This is the fixed face of a small motor brake: a friction disc, bearing from 40 to 48 mm diameter, is pressed against it with 234 N and passes up to 2.1 N m into it. Three M3 screws on a 54 mm circle, at 105, 225 and 345°, hold it against 5 mm spacers that set the brake's air gap of 0.15 mm. A 33 mm boss turns in its middle, and three other screws, with heads of 5.5 mm on the same circle at 45, 165 and 285°, must pass it once the brake is built; all this sits in a 61 mm bore, 3,000 times a year.

The gap is only 0.15 mm, so flatness matters more than strength. I take 3 mm S235, laser-cut, and grind the face that the disc and spacers share, which leaves 2.9 mm. One ground plane then serves friction and gap alike. Zinc plating protects the rest: it goes on before the grinding, so that the disc rubs on bare steel, as soft zinc would smear into the lining and make the brake's hold uncertain.

The outside is 60 mm, clear of the bore by 0.5 mm a side. The 36 mm hole clears the boss by 1.5 mm and leaves the whole friction band covered from inside. Three 3.4 mm holes take the M3 screws.

For the other three screws the rim has open notches, 6 mm wide, so heads and key pass and the finished brake can be mounted as a unit. Their floors reach 23.7 mm from the axis and take 0.3 mm off the band's edge at three spots, a negligible loss of area. All of these features come from the same laser cut.

The part in FreeCAD (millimetres):

```python
"""Counter plate."""

import math
import FreeCAD as App
import Part
from FreeCAD import Vector

BRAKE_D = 60
BRAKE_CIRCLE = 54
BRAKE_SCREW_ANGLES = range(45, 360, 120)
SPACER_ANGLES = range(105, 360, 120)
COUNTER_T = 2.9
COUNTER_BORE = 36
NOTCH_W = 6
NOTCH_ROOT = 0.3
M3_HOLE = 3.4


def polar(radius, angle, z=0):
    return Vector(radius * math.cos(math.radians(angle)), radius * math.sin(math.radians(angle)), z)


SPACER_POINTS = [polar(BRAKE_CIRCLE / 2, a) for a in SPACER_ANGLES]


def notch(angle, width, thickness):
    """An open notch with a round root, running out past the rim at the angle."""
    x = BRAKE_CIRCLE / 2 - NOTCH_ROOT
    r = width / 2
    a, b = Vector(x, r, 0), Vector(x + 10, r, 0)
    c, d = Vector(x + 10, -r, 0), Vector(x, -r, 0)
    outline = Part.Wire([
        Part.LineSegment(a, b).toShape(),
        Part.LineSegment(b, c).toShape(),
        Part.LineSegment(c, d).toShape(),
        Part.Arc(d, Vector(x - r, 0, 0), a).toShape(),
    ])
    solid = Part.Face(outline).extrude(Vector(0, 0, thickness))
    return solid.rotated(Vector(0, 0, 0), Vector(0, 0, 1), angle)


def notched_disc(notches, thickness):
    """The brake's plates, with open notches of (angles, width)."""
    disc = Part.makeCylinder(BRAKE_D / 2, thickness)
    # Turn the cylinder's seam into the first notch, so the rim stays whole
    disc = disc.rotated(Vector(0, 0, 0), Vector(0, 0, 1), notches[0][0][0])
    for angles, width in notches:
        for angle in angles:
            disc = disc.cut(notch(angle, width, thickness))
    corners = [
        e for e in disc.Edges
        if abs(e.CenterOfMass.z - thickness / 2) < 0.01
        and abs(math.hypot(e.CenterOfMass.x, e.CenterOfMass.y) - BRAKE_D / 2) < 0.01
    ]
    return disc.makeFillet(0.6, corners)


plate = notched_disc([(BRAKE_SCREW_ANGLES, NOTCH_W)], COUNTER_T)
plate = plate.cut(Part.makeCylinder(COUNTER_BORE / 2, COUNTER_T))
for point in SPACER_POINTS:
    plate = plate.cut(Part.makeCylinder(M3_HOLE / 2, COUNTER_T, point))

result = plate
Part.show(result)
```
